This is the left wall of a tracked robot's welded hull, 100 a year, used outdoors in mud. From the drive axis on its outer face (x forward, z up), it meets the floor at z -57, end plates at x -62 and 574, and a deck at z 116 held by M5 screws 17 mm inboard at x -48, 263 and 560; the floor's bends have a 2 mm inside radius. It passes a 52 mm bearing nose on the drive axis with four M6 screws on a 65 mm circle at 45 degrees, three 16.8 mm axle sockets at x 132, 262 and 392, z -47, and an idler neck, 18 mm long and 14 mm across flats, that slides from x 515 to 540 at z 0 and must stop there; the idler's 1,500 N acts 37.5 mm outside, and a welded 6 mm backing plate takes its moment.

The wall must locate every axle on one side and carry the deck's edge. I cut it from 2 mm mild steel by laser, so all the axle holes come from one setting, and the steel welds to floor, ends and backing plate.

One bend turns the top into a ledge that reaches 26 mm inboard. It stiffens the long upper edge and gives the deck's clinch nuts a flat seat, in 6.4 mm holes 9 mm from the free edge. The lower corners are rounded to 2.5 mm to clear the floor's bends.

The nose hole is 52.4 mm and the socket holes 17 mm, so both enter freely. The idler's slot is 43 mm long: 25 mm of travel plus the 18 mm neck, so its ends are the stops. At 14.6 mm wide it leaves 0.6 mm for the flats to slide.

The part in CadQuery (millimetres):

```python
"""Left side."""

import math
import cadquery as cq

CLEAR = {3: 3.4, 4: 4.5, 5: 5.5, 6: 6.6, 8: 9}  # ISO 273 medium
CLINCH_HOLE = {3: 4.2, 5: 6.4, 6: 8.7}
SHEET = 2
BELT_T = 6
TREAD_H = 11
TRACK_T = BELT_T + TREAD_H
SPROCKET_D = 180
ROAD_D = 86
AXIS_Z = TRACK_T + SPROCKET_D / 2  # sprockets and idlers
ROAD_Z = TRACK_T + ROAD_D / 2
ROAD_X = [132 + 130 * k for k in range(3)]
IDLER_X = 530
HULL_L, HULL_W = 640, 260
HULL_X0 = -64
HULL_X1 = HULL_X0 + HULL_L
HULL_Z = 48  # ground clearance
DECK_Z = 225
FLOOR_Z = HULL_Z + SHEET
RIM_Z = DECK_Z - SHEET
SIDE_Y = HULL_W / 2
LEDGE_W = 26
DECK_SCREW_X, DECK_SCREW_Y = (HULL_X0 + 16, 263, HULL_X1 - 16), SIDE_Y - 17
AXLE_HOLE = 17
SLACK, TIGHT = 15, 10  # the idler's travel each way
NECK_D = 18
NECK_FLATS = 14
GUIDE_L, GUIDE_W = SLACK + TIGHT + NECK_D, NECK_FLATS + 0.6
GUIDE_X = IDLER_X + (TIGHT - SLACK) / 2
NOSE_D = 52
CASE_PCD = 65


def polar(r, angle):
    return r * math.cos(math.radians(angle)), r * math.sin(math.radians(angle))


def circle_of(pcd, count, start=0):
    return [polar(pcd / 2, start + 360 * k / count) for k in range(count)]


CASE_HOLES = circle_of(CASE_PCD, 4, 45)


def make_right_side():
    """Side plate with the deck's ledge. Origin: the drive axis on its outer face."""
    foot, top = FLOOR_Z - AXIS_Z, RIM_Z - AXIS_Z
    inner, outer = SHEET, 2 * SHEET  # bend radii
    side = (
        cq.Workplane("YZ", origin=(HULL_X0 + SHEET, 0, 0))
        .moveTo(0, foot)
        .lineTo(0, top - outer)
        .tangentArcPoint((outer, outer))
        .lineTo(LEDGE_W, top)
        .lineTo(LEDGE_W, top - SHEET)
        .lineTo(outer, top - SHEET)
        .tangentArcPoint((-inner, -inner))
        .lineTo(SHEET, foot)
        .close()
        .extrude(HULL_L - 2 * SHEET)
    )
    side = side.edges("|Y").edges("<Z").fillet(SHEET + 0.5)  # clears the tub's bends

    # behind the wheels
    holes = (
        cq.Workplane("XZ")
        .circle(NOSE_D / 2 + 0.2)
        .pushPoints(CASE_HOLES)
        .circle(CLEAR[6] / 2)
        .pushPoints([(x, ROAD_Z - AXIS_Z) for x in ROAD_X])
        .circle(AXLE_HOLE / 2)
        .extrude(-SHEET)
    )
    guide = (
        cq.Workplane("XZ")
        .center(GUIDE_X, 0)
        .rect(GUIDE_L, GUIDE_W)
        .extrude(-SHEET)
        .edges("|Y")
        .fillet(1.5)
    )
    deck_holes = (
        cq.Workplane("XY", origin=(0, 0, top - SHEET / 2))
        .pushPoints([(x, SIDE_Y - DECK_SCREW_Y) for x in DECK_SCREW_X])
        .circle(CLINCH_HOLE[5] / 2)
        .extrude(SHEET, both=True)
    )
    return side.cut(holes).cut(guide).cut(deck_holes)


result = make_right_side().mirror("XZ")
```
